A micrometer head shifts a wafer slide by single microns in a mask aligner. This part holds the micrometer on the stage floor. Datum: middle of its sole; the micrometer pushes towards +x.

- Micrometer: stem 10 mm in diameter and 10 mm long, axis along x at height 9. Its 14 mm shoulder must rest at x = -5. Behind that, from x = -8 to -14, it has a collar 18 mm in diameter.
- Floor: flat, with two M4 threads 8 mm deep at y ±13, reached from above.
- The slide comes as near as x = 10.
- In the finished machine an indicator hangs over the post, its underside at height 27. The front stays open.
- A return spring pushes the micrometer back with 18 to 31 N.
- The stem must not creep or turn while the thimble is worked, and the micrometer must be replaceable.
- Inside a clean-room machine, below the wafer.
- 40 machines a year, one in each.

Any give in this holder shows up as an error of the slide, so it is one solid block, milled from 6061 and anodised: 10 mm thick, 38 mm wide and 20 mm high.

The thickness equals the stem's length, so the stem is held over all of it, and 5 mm stay free before the slide. The seat is reamed to 10 mm. An M4 thread from the top leads into it through 6 mm of metal, where a set screw grips the stem and lets it go again. Under the indicator only 27 - 20 = 7 mm stay free above that screw, so a later change of micrometer takes a 2 mm hex key with its short arm ground down to 6.5 mm, brought in from the front.

The axis lies only 9 mm above the sole. The spring therefore tips the block with 31 x 9 = 279 N mm. The screws stand 5 mm from the edge it would tip over, and take 279 / 5 = 56 N between them.

Their holes pass upright on either side of the stem, with nearly 6 mm of wall to its seat, so both screws go in from above.

The micrometer's collar has a radius of 9 mm and its axis lies 9 mm up, so over a flat floor it has no gap at all, and any error in height makes it foul. No shape of the post can change that, so I ask the floor's designer for a pocket under the collar, 0.5 mm deep and 12 mm wide, from x = -7 out to the floor's front edge, because the collar slides over it whenever the stem goes in or out. With it the collar clears the floor by 0.5 mm. As drawn the floor is still flat and this clearance is missed, so the pocket must be in the floor's drawing before the parts are made. The post's sole ends at x = -5, 2 mm short of the pocket, and rests on the floor over its whole length and width.

The model, in CadQuery:

```python
"""Micrometer post."""

import cadquery as cq

CLEARANCE = {3: 3.4, 4: 4.5, 5: 5.5, 6: 6.6, 8: 9}

FLOOR_Z = 137
FLOOR_T = 8
MICROMETER_Z = 154
MICROMETER_STEM = 10
POST_H = 20
POST_SCREW_Y = (-13, 13)

post = (
    cq.Workplane("XY")
    .box(MICROMETER_STEM, 2 * 19, POST_H, centered=(True, True, False))
    .edges("|Z")
    .fillet(1)
    .faces(">X")
    .workplane(origin=(0, 0, MICROMETER_Z - FLOOR_Z - FLOOR_T))
    .hole(MICROMETER_STEM)
    .faces(">Z")
    .workplane(origin=(0, 0, 0))
    .pushPoints([(0, y) for y in POST_SCREW_Y])
    .hole(CLEARANCE[4])
    .faces(">Z")
    .workplane(origin=(0, 0, 0))
    .hole(4, 8)
)

result = post
```
